One tier of a delivery robot's cabinet is sometimes split into a left and a right bay. This part splits it and lifts out by hand, together with the tray it stands in. Heights are from the tier's floor, y from the robot's middle, front negative, mm.
- Tray gutter: 6.6 wide, y −208 to 180, bottom at 2.5. The tray's rim is at 28.
- Ceiling at 313, from y −192.5 back. Ahead of it, two tongues leave a 6.6 gap.
- Back wall at y 191.5, with a slot 6.6 wide, heights 146.7 to 176.8.
- Closed doors at y −247.
- Tray and part rise together over two screw heads, 2.2 high, before they slide out forward. Room for a rise of 3.5 is allowed.
- Parcels lean on it; it is wiped clean.
- No tools and no loose fasteners.

Make 1,000 a year.

Gutter, tongues and back slot are all 6.6 mm wide, so a flat 6 mm sheet slips into all three and needs nothing else to hold it. I mill the outline from white ABS sheet, which wipes clean and needs no mould.

The foot is 386 mm long and stands in the gutter. Above it the panel widens to 434 mm, from y −243 to 191, starting 1 mm over the tray's rim so that it passes over the tray's end walls.

Two tabs keep it upright. One, 26 mm wide, rises 9 mm from the top edge between the tongues. The other reaches 4 mm out at the rear, into the back wall's slot. It sits low in that slot, which leaves it room to rise.

The top edge is at 309.5, which is 3.5 mm below the ceiling. The screw heads take 2.2 mm of that, so 1.3 mm is left as play. Outer corners are rounded by 2 to 3 mm for hands and parcels.

The six inner corners, where the foot and the tabs meet the panel, are rounded, since no cutter can mill them sharp. The foot's two have a radius of 3 mm, from a 6 mm cutter. Under the rear tab that radius would reach 1.3 mm down at the back wall, where the slot gives only 0.3 mm. So the rear tab's two have a radius of 1 mm, from a 2 mm cutter, which reaches only 0.1 mm down at the back wall. The top tab's two could have 3 mm, which would take only 0.04 mm of the room for the rise. They have 1 mm as well, which keeps the top edge straight all the way under the ceiling.

The part in CadQuery (millimetres):

```python
"""Partition. Drawn flat: x runs to the rear, y up. It stands in the tray's gutter and comes out with it, which leaves the tier's whole width."""

import cadquery as cq

POST = 20
POST_YS = (-45, 180)
BAY_H = 313
LINER_T = 1.5
BACK_Y = POST_YS[1] + POST / 2 + LINER_T
PAN_RIM = 28
PAN_T = 2.5
GUTTER_YS = (-208, 180)
PARTITION_T = 6
PARTITION_FRONT_Y = -243
PARTITION_TAB = 26
PAN_LIFT = 3.5
PARTITION_TAB_Y, PARTITION_TAB_Z = -208, 160
FOOT_R, TAB_R = 3, 1  # of the inner corners, from cutters of 6 and 2; a larger one at the rear tab would foul the back wall's slot

low, top, rear = PAN_RIM + 1, BAY_H - PAN_LIFT, BACK_Y - 0.5


def rounded_plate(width, height, r, x, y):
    return cq.Workplane("XY").box(width, height, PARTITION_T).edges("|Z").fillet(r).translate((x, y, 0))


partition = (
    rounded_plate(rear - PARTITION_FRONT_Y, top - low, 3, (rear + PARTITION_FRONT_Y) / 2, (top + low) / 2)
    .union(rounded_plate(GUTTER_YS[1] - GUTTER_YS[0] - 2, 2 * low, 3, sum(GUTTER_YS) / 2, PAN_T + low))
    .union(rounded_plate(PARTITION_TAB, 18, 2, PARTITION_TAB_Y, top))
    .union(rounded_plate(8, PARTITION_TAB, 2, rear, PARTITION_TAB_Z))
)

foot_corners = [(GUTTER_YS[0] + 1, low), (GUTTER_YS[1] - 1, low)]
tab_corners = [(PARTITION_TAB_Y - PARTITION_TAB / 2, top), (PARTITION_TAB_Y + PARTITION_TAB / 2, top),
               (rear, PARTITION_TAB_Z - PARTITION_TAB / 2), (rear, PARTITION_TAB_Z + PARTITION_TAB / 2)]
for inner_corners, r in ((foot_corners, FOOT_R), (tab_corners, TAB_R)):
    uprights = partition.edges("|Z")
    corner_edges = [uprights.edges(cq.selectors.NearestToPointSelector((x, y, 0))).val() for x, y in inner_corners]
    partition = partition.newObject(corner_edges).fillet(r)

result = partition
```
